Design the cross beam of a taping gantry, 100 a year. Datum: centre of its rail-seat face, x along, y back, z up.

- Uprights under x = ±237.5, tops 15 x 120: M6 threads at y = 0, ±45; 5 mm dowels at y = ±22.5, 7 proud.
- Two 460 mm rails at y = ±43, eight M4 each, pitch 60.
- NEMA 23 motor below, x = -200: M5 on 47.14 square, pilot 38.1, shaft 24 long. Belt mid-plane z = +11.
- Idler boss, 16 diameter, from below at x = 200, adjustable 6 along x; M4 at x = 183 and 217.
- Stops at x = ±235, M5 at y = ±12.5; 460 N hits at z = 34.
- Sensor at x = -157.5, y = 4: M3, 19 apart; its lead goes down.
- Cover sides 127 apart inside; M4 at x = 0, ±230, z = -6.

Carriage 6.5 kg; tape pressing lifts with 60 N at y = -131.

Every neighbour needs an accurate hole in one flat piece, so I mill it from 6061-T6 plate: 490 x 127 x 12 mm, filling the cover's width.

At 12 mm thick, 65 N at mid-span gives 0.10 mm of sag. The 60 N pressing force twists it by about 0.07 mm at the tape. Both figures leave out the motor pocket, which weakens the plate, and the rails, which stiffen it.

A stop hit of 460 N at 34 mm, tipping over an edge 6 mm from the screws, pulls each M5 with about 1,300 N. Their threads run through the full 12 mm.

The motor sits in a 60 mm square pocket, 6 mm deep. Its shaft then ends 7 mm beyond the belt's mid-plane; on the plain underside it would end only 1 mm beyond, too little for a pulley. The idler's boss gets a slot 16.2 mm wide with 6 mm between centres. The M6 heads are sunk 6.5 mm.

The model, in CadQuery:

```python
"""Beam. Here z = 0 is the underside; the rail-seat face, the brief's datum, lies at z = 12."""

import cadquery as cq

SIDES = (-1, 1)


def corners(dx, dy, x=0, y=0):
    return [(x + i * dx / 2, y + k * dy / 2) for i in SIDES for k in SIDES]


def row(count, pitch, middle=0):
    return [middle + (k - (count - 1) / 2) * pitch for k in range(count)]


PITCH = {3: 0.5, 4: 0.7, 5: 0.8, 6: 1, 8: 1.25, 10: 1.5}
CLEARANCE = {3: 3.4, 4: 4.5, 5: 5.5, 6: 6.6, 8: 8.2, 10: 10.5}
COUNTERBORE = {3: 6.2, 4: 7.6, 5: 9.2, 6: 11}
LEAD_IN = 0.5
SLIP = 0.02  # added to the dowel holes, so that the beam slips onto its dowels
SHEET = 1.5
RAIL_15 = dict(w=15, h=15, pitch=60, screw=4, sink=5.3, top=28, gap=4.3, wide=34, long=61.4, steel=39.4, along=26, across=26, deep=5)
SPAN = 490
UPRIGHT_T = 15
UPRIGHT_X = (SPAN - UPRIGHT_T) / 2
UPRIGHT_BOLTS, UPRIGHT_DOWELS, DOWEL_D, DOWEL_L = row(3, 45), row(2, 45), 5, 16
BEAM_T = 12
COVER_W = 130
BEAM_W = COVER_W - 2 * SHEET
COVER_SCREWS = row(3, 230)
RAIL_YS = row(2, 86)
RAIL_HOLES = 8
PULLEY_X = 200
MOTOR_PILOT = 38.1
MOTOR_HOLES = corners(47.14, 47.14)  # NEMA 23
MOTOR_SUNK, MOTOR_POCKET, MOTOR_POCKET_R = 6, 60, 6.5  # in the beam, so that the belt runs 17 from the motor's face
TENSION_HOLES = row(2, 34)
TENSION_WAY = 6
TENSION_BOSS_D = 16
STOP_T = 12
STOP_HOLES = row(2, 25)
BUFFER_H = 15
SENSOR_AT = (-157.5, 4)
SENSOR_HOLES = row(2, 19)
STROKE = 304
SADDLE_L = 124
STOP_X = (STROKE + SADDLE_L + STOP_T) / 2 + BUFFER_H

SINK = {3: 4, 4: 4.5, 5: 5.5, 6: 6.5}  # usual depth of a counterbore
BEAM_RAIL_HOLES = [(x, y) for y in RAIL_YS for x in row(RAIL_HOLES, RAIL_15["pitch"])]
BEAM_MOTOR_HOLES = [(x - PULLEY_X, y) for x, y in MOTOR_HOLES]
BEAM_TENSION_HOLES = [(PULLEY_X + x, 0) for x in TENSION_HOLES]
BEAM_SENSOR_HOLES = [(SENSOR_AT[0] + x, SENSOR_AT[1]) for x in SENSOR_HOLES]
BEAM_STOP_HOLES = [(s * STOP_X, y) for s in SIDES for y in STOP_HOLES]
BEAM_BOLTS = [(s * UPRIGHT_X, y) for s in SIDES for y in UPRIGHT_BOLTS]
BEAM_DOWELS = [(s * UPRIGHT_X, y) for s in SIDES for y in UPRIGHT_DOWELS]

motor_pocket = (
    cq.Workplane("XY")
    .center(-PULLEY_X, 0)
    .rect(MOTOR_POCKET, MOTOR_POCKET)
    .extrude(MOTOR_SUNK)
    .edges("|Z")
    .fillet(MOTOR_POCKET_R)
)

beam = (
    cq.Workplane("XY")
    .rect(SPAN, BEAM_W)
    .extrude(BEAM_T)
    .pushPoints([(PULLEY_X, 0)])
    .slot2D(TENSION_WAY + TENSION_BOSS_D + 0.2, TENSION_BOSS_D + 0.2)
    .cutBlind(BEAM_T)
    .cut(motor_pocket)
    .pushPoints(BEAM_MOTOR_HOLES + BEAM_STOP_HOLES)
    .circle(5 / 2)
    .cutBlind(BEAM_T)
    .pushPoints(BEAM_RAIL_HOLES + BEAM_TENSION_HOLES)
    .circle(4 / 2)
    .cutBlind(BEAM_T)
    .pushPoints(BEAM_SENSOR_HOLES)
    .circle(3 / 2)
    .cutBlind(BEAM_T)
    .pushPoints([SENSOR_AT])  # for the sensor's lead
    .circle(CLEARANCE[6] / 2)
    .cutBlind(BEAM_T)
)

beam = (
    beam.faces("<Z")
    .workplane(offset=-MOTOR_SUNK, origin=(0, 0, 0))
    .pushPoints([(-PULLEY_X, 0)])
    .cskHole(MOTOR_PILOT + 0.1, MOTOR_PILOT + 0.1 + 2 * LEAD_IN, 90)
    .faces(">Z")
    .workplane(origin=(0, 0, BEAM_T))
    .pushPoints(BEAM_BOLTS)
    .cboreHole(CLEARANCE[6], COUNTERBORE[6], SINK[6])
    .faces("<Z")
    .workplane(origin=(0, 0, 0))
    .pushPoints(BEAM_DOWELS)
    .cskHole(DOWEL_D + SLIP, DOWEL_D + SLIP + 2 * LEAD_IN, 90, depth=DOWEL_L / 2)
)

# Blind M4 threads, with their cores drilled on for the tap's lead.
for side in ("<Y", ">Y"):
    beam = (
        beam.faces(side)
        .workplane(origin=(0, 0, BEAM_T / 2))
        .pushPoints([(x, 0) for x in COVER_SCREWS])
        .cboreHole(4 - PITCH[4], 4, 8, depth=8 + 2 * PITCH[4])
    )

result = beam
```
